The yoke is the front plate of an air slide. It joins the piston rod to the moving table and carries a gripper of up to 0.8 kg. We build 3,000 a year.

Datum: x from the table's centre line, z from the slide's mounting plane. The table's end reaches from z 18.5 up to 27. Its top 1.8 mm is 26.4 mm wide; below that it is 25 mm wide, with 0.6 mm chamfers at the lower corners. It has M3 threads 5.2 mm deep at x ±6.7, z 22.3.

The rod comes from behind at x 17, z 10.5, with a 9 mm washer bearing on the back. From the front, a flanged bush holds it: shank 6 mm and 6.1 long, flange 9 mm and 3.5 thick. The rod must be free to float 0.3 mm sideways, with about 0.1 mm of end play. It pushes with 90 N at most. At the front stop the slide is braked with up to 500 N, which acts behind the table, so that gripper and rod pull the yoke away from it.

The gripper mounts on the front with M4 at x ±10, z 15.5 and 5.5; the pair at x -10 has 7 mm centring sleeves, 1.6 deep. Nothing else may stand out of the front. Keep within x -20 to 29, and off the mounting plane.

Rod and table are 17 mm apart sideways, so the yoke is a solid plate, 10 mm thick. It is milled from 6061-T6 flat bar in two set-ups and anodised, which keeps the moving mass low.

The bush sets the thickness. A 6 mm web under its 6.1 mm shank gives the 0.1 mm of end play, and a recess 4 mm deep hides the 3.5 mm flange. The hole through the web is 6.6 mm, so the 6 mm shank floats 0.3 mm each way. The recess is 10 mm wide, which lets the 9 mm flange follow.

The table's end sits in a register 0.5 mm deep and 26.5 mm wide. It locates the plate, and the two M3 screws clamp it and carry the rod's push and the pull at the front stop. Taken whole at z 10.5, those 500 N tip the plate about its top edge, z 26.6, with a lever of 16.1 mm against the screws' 4.3 mm: 500 x 16.1 / 4.3 = 1,870 N, or 935 N each. The rod's offset adds 90 x 17 / 13.4 = 114 N to the nearer screw. Tightened to 1.2 N m, an M3 screw clamps with about 2,000 N, so the joint holds. Their heads are sunk 4.2 mm.

The underside is at z 1, clear of the mounting plane. Over the rod the outline drops in a 13.3 mm radius, which removes metal that carries nothing.

CAD program (CadQuery, mm):

```python
"""Yoke."""

import math
import cadquery as cq

M3_CLEAR, M3_SINK = 3.4, 5.8
GRID, SEAT_D, SEAT_DEPTH = 10, 7, 1.6  # tooling grid, with seats for 7 H7 centring sleeves
LEAD, BREAK = 0.3, 0.2  # lead-in, broken edge
PLAIN_X = -18.8
TOP_X = 18.5
HEIGHT = 26.6
EDGE_R = 0.5
BORE = (17, 10.5)
CARRIAGE_W = 26.4
CARRIAGE_T = 8.5
TABLE_Z = 27
END_SCREW_X, END_SCREW_Z = 6.7, 22.3
END_GRIP = 5.3
YOKE_T, YOKE_Z, YOKE_X, YOKE_R = 10, 1, 27.8, 13.3
REGISTER = 0.5  # the carriage's end lies in a recess
TOOL_Z = 15.5  # upper row of M4 holes
COUPLING_HOLE, COUPLING_SINK, COUPLING_DEPTH = 6.6, 10, 4
BELLY_Z = TABLE_Z - CARRIAGE_T
END_SCREWS = [(-END_SCREW_X, END_SCREW_Z), (END_SCREW_X, END_SCREW_Z)]
TOOL_HOLES = [(x, z) for x in (-GRID, GRID) for z in (TOOL_Z, TOOL_Z - GRID)]


def shoulder_z(x, radius):
    return BORE[1] + math.sqrt(radius**2 - (x - BORE[0]) ** 2)


foot, shoulder, crown = [(x, shoulder_z(x, YOKE_R)) for x in (YOKE_X, (YOKE_X + TOP_X) / 2, TOP_X)]

yoke = (
    cq.Workplane("XZ")
    .moveTo(*crown)
    .lineTo(TOP_X, HEIGHT)
    .lineTo(PLAIN_X, HEIGHT)
    .lineTo(PLAIN_X, YOKE_Z)
    .lineTo(YOKE_X, YOKE_Z)
    .lineTo(*foot)
    .threePointArc(shoulder, crown)
    .close()
    .extrude(-YOKE_T)
    .edges("|Y and (<X or >X or >Z)")
    .fillet(EDGE_R)
    .edges(cq.selectors.NearestToPointSelector((crown[0], YOKE_T / 2, crown[1])))
    .fillet(1.6)  # the cutter's radius
    .faces("|Y")
    .edges()
    .chamfer(LEAD)
)

recess = (
    cq.Workplane("XZ")
    .center(0, BELLY_Z)
    .rect(CARRIAGE_W + 0.1, HEIGHT, centered=(True, False))
    .extrude(-REGISTER)
    .edges("|Y and <Z")
    .fillet(1.6)
)

# The holes start at the front face; the plane's normal points into the yoke.
front = cq.Workplane("XZ", origin=(0, YOKE_T, 0))

yoke = (
    yoke.cut(recess)
    .copyWorkplane(front)
    .pushPoints(END_SCREWS)
    .circle(M3_SINK / 2)
    .cutBlind(YOKE_T - REGISTER - END_GRIP)
    .copyWorkplane(front)
    .pushPoints(END_SCREWS)
    .circle(M3_CLEAR / 2)
    .cutThruAll()
    .copyWorkplane(front)
    .pushPoints([BORE])
    .circle(COUPLING_SINK / 2)
    .cutBlind(COUPLING_DEPTH)
    .copyWorkplane(front)
    .pushPoints([BORE])
    .circle(COUPLING_HOLE / 2)
    .cutThruAll()
    .copyWorkplane(front)
    .pushPoints(TOOL_HOLES)
    .circle(4 / 2)
    .cutThruAll()
    .copyWorkplane(front)
    .pushPoints(TOOL_HOLES[:2])
    .circle(SEAT_D / 2)
    .cutBlind(SEAT_DEPTH)
    .faces(">Y")
    .edges("%CIRCLE")
    .filter(lambda e: abs(e.radius() - SEAT_D / 2) < 1e-4)
    .chamfer(BREAK)
)

result = yoke
```
